Behind the anodised aluminium front wall of a prosthetic shin, one piece links a finger lever to a valve crank and a lock rod. It slides sideways, dry, to four places 3 mm apart, ±4.5 mm in all. Datum: centre of a slot in the wall, 4.3 mm high, and the wall's inner face.

- Recess ends 11 mm to each side stop it.
- An M3 stop screw in the wall, 7.7 mm right and 4.75 mm below centre, reaches 1.2 mm behind the inner face. It bars the far right place until it is taken out, and must leave the other three free.
- Lever stem, 3.8 × 4 mm, in the slot, 2.35 mm right of this piece's centre; M2.5 screw from behind.
- Crank pin, 2.5 mm thick, moves between 15.3 and 6 mm below centre and tilts by 18°.
- Lock rod, 1 mm tip, 4.5 mm left and 1.8 mm ahead of the inner face. At the far left place it must be lifted 2 mm, to 2.1 mm above centre, against 11 N, and stay up for the first 1.2 mm of the way back.
- Dimples at 3 mm pitch, 4.45 mm above centre, from 6 mm left to 9 mm right, for 2.5 mm balls pressed with 5 N; ball and spring need 4.9 mm of depth.
- Room behind: 4.1 mm, or 6.2 mm from 2.5 below to 7.5 above centre.
- 600 a year.

It slides dry on anodised aluminium, so it is acetal. Milling it avoids a mould for 600 pieces.

A tongue 11 mm long and 4.2 mm high guides it in the slot, with a groove for the lever's stem. The body is 13 mm wide at the top, so it meets the recess ends after 4.5 mm each way.

Below hangs a fork 3 mm thick and 9 mm wide. One place short of the far right, its side stands 0.2 mm from the stop screw, which bars the rest of the way. Its 2.8 mm slot is open at the bottom and ends 4.25 mm under the centre, so the crank pin can travel and tilt in it but must follow sideways.

On the tongue's left a 50° ramp lifts the rod. A level land follows, long enough to keep the rod up for 1.2 mm of the return; otherwise the rod's spring would push the lever out of lock.

Only the top, above the head of the lever's screw, is 5.35 mm thick. It holds two blind holes of 2.6 mm, 6 mm apart, for balls and springs. On 45° flanks the two balls hold each place against 10 N.

CAD program (CadQuery, mm):

```python
"""Slider, drawn in the middle of its travel.

x points to the rear, y to the right, z up. The slot's centre is at y = 0, z = 18.75, and the wall's inner face at x = -24.7.
"""

import math
import cadquery as cq

RUN = 0.05
FLOOR_P = -24.7
SLIDER_RECESS_Y = 11
MODE_STEP = 3
MODE_Y = {"cycling": 1.5 * MODE_STEP, "walking": 0.5 * MODE_STEP, "yield": -0.5 * MODE_STEP, "lock": -1.5 * MODE_STEP}
KNOB_W = 8.5
SLOT_Q, STEM_W, TONGUE_Y, TONGUE_P = (16.6, 20.9), 3.8, 5.5, -28  # the slider's tongue guides the lever in the slot
SLIDER_T, SLIDER_Q, SHOULDER_Q, FORK_W, FORK_SLOT, FORK_TOP, BOSS_Q, BOSS_P = 3, (2.2, 25.4), 15.8, 9, 2.8, 14.5, 21.2, -19.2
DETENT_Y, DETENT_Q, DETENT_BALL, DETENT_DEPTH = (-0.5 * MODE_STEP, 1.5 * MODE_STEP), 23.2, 2.5, 4.75  # two balls of 5 N hold each mode against 10 N, or 15 with friction
LOCK_ROD_P = -26.5
LOCK_ROD_Y = -4.5
LOCK_ROD_D = 2
RAMP_ANGLE = 50
RAMP_H = 2.5
LOCK_TIP_D, LOCK_LAND = 1, 1.2  # the rod stays up for this much of the lever's way out of lock, which is further than the detent draws it back


def cross_plane(x):
    """A workplane at x with y and z as its axes; it extrudes toward the rear."""
    return cq.Workplane("YZ", origin=(x, 0, 0))


def both_sides(half):
    """The corners of a symmetric outline from those of its right half."""
    return [*half, *[(-y, z) for y, z in reversed(half)]]


TONGUE_LOW, TONGUE_TOP, STEM_MID, STEM_Y = SLOT_Q[0] + RUN, SLOT_Q[1] - RUN, sum(SLOT_Q) / 2, (KNOB_W - STEM_W) / 2
SLIDER_P, SLIDER_Y = FLOOR_P + 0.15, SLIDER_RECESS_Y - MODE_Y["cycling"]
TRACK_P, RAMP_SLOPE = LOCK_ROD_P + LOCK_ROD_D / 2 + 0.1, math.tan(math.radians(RAMP_ANGLE))
SLIDER_OUTLINE = both_sides([(FORK_W / 2, SLIDER_Q[0]), (FORK_W / 2, SHOULDER_Q), (SLIDER_Y, SHOULDER_Q), (SLIDER_Y, SLIDER_Q[1])])
RAMP_Y = LOCK_ROD_Y - MODE_Y["lock"] + LOCK_TIP_D / 2 - LOCK_LAND
RAMP = [(RAMP_Y, TONGUE_TOP), (RAMP_Y - RAMP_H / RAMP_SLOPE, TONGUE_TOP - RAMP_H), (-TONGUE_Y, TONGUE_TOP - RAMP_H), (-TONGUE_Y, TONGUE_TOP)]

# plate with the boss along its top
inner_corners = cq.selectors.BoxSelector(
    (SLIDER_P, -FORK_W / 2 - 0.5, SHOULDER_Q - 0.5), (BOSS_P, FORK_W / 2 + 0.5, SHOULDER_Q + 0.5)
)
slider = (
    cross_plane(SLIDER_P).polyline(SLIDER_OUTLINE).close().extrude(BOSS_P - SLIDER_P)
    .edges("|X").edges(inner_corners).fillet(1.5)
    .edges("|X").edges("<Z or >Z").fillet(1)
)
slider = slider.cut(
    cq.Workplane(origin=(SLIDER_P + SLIDER_T, 0, BOSS_Q - 30)).box(5, 20, 30, centered=(False, True, False))
)

# tongue, open for the stem
tongue = (
    cross_plane(SLIDER_P).center(0, STEM_MID)
    .rect(2 * TONGUE_Y, TONGUE_TOP - TONGUE_LOW)
    .extrude(TONGUE_P - SLIDER_P)
)
stem_gap = (
    cross_plane(SLIDER_P).center(STEM_Y, STEM_MID)
    .rect(STEM_W + RUN, 2 * STEM_W)
    .extrude(TONGUE_P - SLIDER_P)
)
slider = slider.union(tongue.cut(stem_gap))

# ramp for the lock rod
ramp = (
    cross_plane(TRACK_P).polyline(RAMP).close().extrude(TONGUE_P - TRACK_P)
    .edges("|X").edges(">>Y[1]").fillet(1.5)
)
slider = slider.cut(ramp)

# fork slot, stem screw and detents
fork_slot = cross_plane(SLIDER_P).center(0, FORK_TOP - 10).slot2D(20, FORK_SLOT, 90).extrude(SLIDER_T)
screw_hole = cross_plane(SLIDER_P).center(STEM_Y, STEM_MID).circle(2.7 / 2).extrude(BOSS_P - SLIDER_P)
detents = (
    cross_plane(SLIDER_P)
    .pushPoints([(y, DETENT_Q) for y in DETENT_Y])
    .circle((DETENT_BALL + 0.1) / 2)
    .extrude(DETENT_DEPTH)
)

result = slider.cut(fork_slot).cut(screw_hole).cut(detents)
```
